Operators push wire into a spinning head and must see how much scrap has collected. Design the guard that covers the head and catches the slugs. Datum: spindle axis and front plate.

The head is 62 mm across, reaches 64 mm forward and throws slugs at 0.031 × 141 = 4.4 m/s. The base's top lies 74 mm below the spindle, is 120 wide and extends 79 mm forward. The wire enters on the axis through a steel ring with a 20.4 mm spigot.

A 3 mm wall closes the scrap space at the rear. It carries magnets 31.5 mm and 7 mm pegs 44 mm either side, about 50 mm below the spindle, which locate the guard on the plate.

A captive screw sits level with the spindle, 47 mm to one side. Its 6 mm shoulder stands 2.7 mm off the plate under a 9.5 mm head, and it pushes the guard off against the magnets. The guard slides off forward and mustn't sag under a resting hand. 1,000 a year; tooling must earn its cost.

Arch, scrap tray, runners and screw ear in clear material would otherwise be several glued pieces. One injection moulding in polycarbonate gives them all, which justifies the mould. It is clear enough to show the scrap and tough enough for flying slugs.

Walls are 2 mm thick, with 2° of draft so that the 73 mm deep part leaves its mould. The arch has an outer radius of 38.5 mm at the rim. At the head's front face, where draft has narrowed it, 3.3 mm of clearance remains.

The tray is 102 mm wide, to take both pegs, and holds about 95 × 27 × 68 mm = 174 cm³. At the rim its floor hangs 3 mm above the base. Two ribs reach down to 0.2 mm above it, guide the guard on and prop its nose.

The ear is 24 mm wide and 2.5 mm thick, so the screw's shoulder leaves it 0.2 mm of play and never clamps it. A 2 mm radius strengthens its root. The 20.5 mm entry hole is drilled where the sprue stood.

The steel ring in that hole must also keep fingers out, as the spinning head lies only 73 − 2 − 64 = 7 mm behind the front wall. Its present 18.8 mm bore lets a finger through, and ISO 13857 asks for 120 mm behind a round opening of that size. The ring's designer is therefore asked for a bore of 8 mm with no plus tolerance, for which 5 mm is enough. The thickest wire, 4 mm, still passes. The ring keeps its 20.4 mm spigot, which the guard's hole suits. The guard mustn't be used with the wider ring.

CAD program (build123d, mm):

```python
"""Guard. Origin on the spindle in the plane of the rim; drawn from its mould along z."""

from build123d import *

AXIS_Z = 95
FOOT_H = 12
BASE_T = 9
BASE_TOP = FOOT_H + BASE_T
AXIS_H = AXIS_Z - BASE_TOP
GUARD_L, GUARD_WALL, GUARD_DRAFT = 73, 2, 2
GUARD_R = 38.5
TRAY_W, TRAY_TOP, TRAY_BOTTOM = 102, -37, -71
TRAY_CORNER, TRAY_NECK, GUARD_NOSE = 6, 1, 3  # radii
ENTRY_HOLE = 20.5  # for the entry ring, whose bore may be 8 at most, to keep fingers off the head
RUNNER_Y, RUNNER_L, RUNNER_W, RUNNER_END_W, RUNNER_GAP = 25, 56, 2, 1, 0.2  # ribs from the tray down to the base
EAR_Y, EAR_W, EAR_T, EAR_END, EAR_CORNER, EAR_ROOT = 47, 24, 2.5, 55, 8, 2
EAR_HOLE = 6.6


def guard_section(inset=0):
    """Arch and tray at the guard's rim, about the spindle."""
    r, top, bottom = GUARD_R - inset, TRAY_TOP - inset, TRAY_BOTTOM + inset
    with BuildSketch(mode=Mode.PRIVATE) as section:
        with BuildLine():
            half = TRAY_W / 2 - inset
            Polyline((-r, 0), (-r, top), (-half, top), (-half, bottom), (half, bottom), (half, top), (r, top), (r, 0))
            CenterArc((0, 0), r, 0, 180)
        make_face()
        fillet(section.vertices().filter_by(lambda v: abs(v.X) < r + 1 and v.Y < -1), TRAY_NECK + inset)
        fillet(section.vertices().filter_by(lambda v: abs(v.X) > half - 1), TRAY_CORNER - inset)
    return section.sketch


def guard_body(inset=0):
    """The guard's outer form, or with an inset the room in it."""
    with BuildPart(mode=Mode.PRIVATE) as body:
        extrude(guard_section(inset), amount=GUARD_L - inset, taper=GUARD_DRAFT)
        fillet(body.edges().group_by(Axis.Z)[-1], GUARD_NOSE - inset)
    return body.part


def guard_outside():
    """The outer form with its runners, which slide on the base and prop the nose, and with the ear for its screw."""
    body = guard_body()
    with BuildPart(mode=Mode.PRIVATE) as outside:
        add(body)
        with BuildSketch(Plane.XZ.offset(AXIS_H - RUNNER_GAP)):
            with GridLocations(2 * RUNNER_Y, 0, 2, 1):
                Polygon((-RUNNER_W / 2, 0), (RUNNER_W / 2, 0), (RUNNER_END_W / 2, RUNNER_L), (-RUNNER_END_W / 2, RUNNER_L), align=None)
        extrude(amount=-AXIS_H - TRAY_TOP)
        with BuildSketch():
            RectangleRounded(EAR_END, EAR_W, EAR_CORNER, align=(Align.MIN, Align.CENTER))
        extrude(amount=EAR_T, taper=GUARD_DRAFT)
        ear = outside.faces().sort_by_distance((EAR_Y, 0, EAR_T))[0]
        fillet(ear.edges().filter_by(lambda e: e.center().X < GUARD_R), EAR_ROOT)
        with Locations((EAR_Y, 0)):
            Hole(EAR_HOLE / 2)
    return outside.part


with BuildPart() as guard:
    add(guard_outside())
    add(guard_body(GUARD_WALL), mode=Mode.SUBTRACT)
    Hole(ENTRY_HOLE / 2)

result = guard.part
```
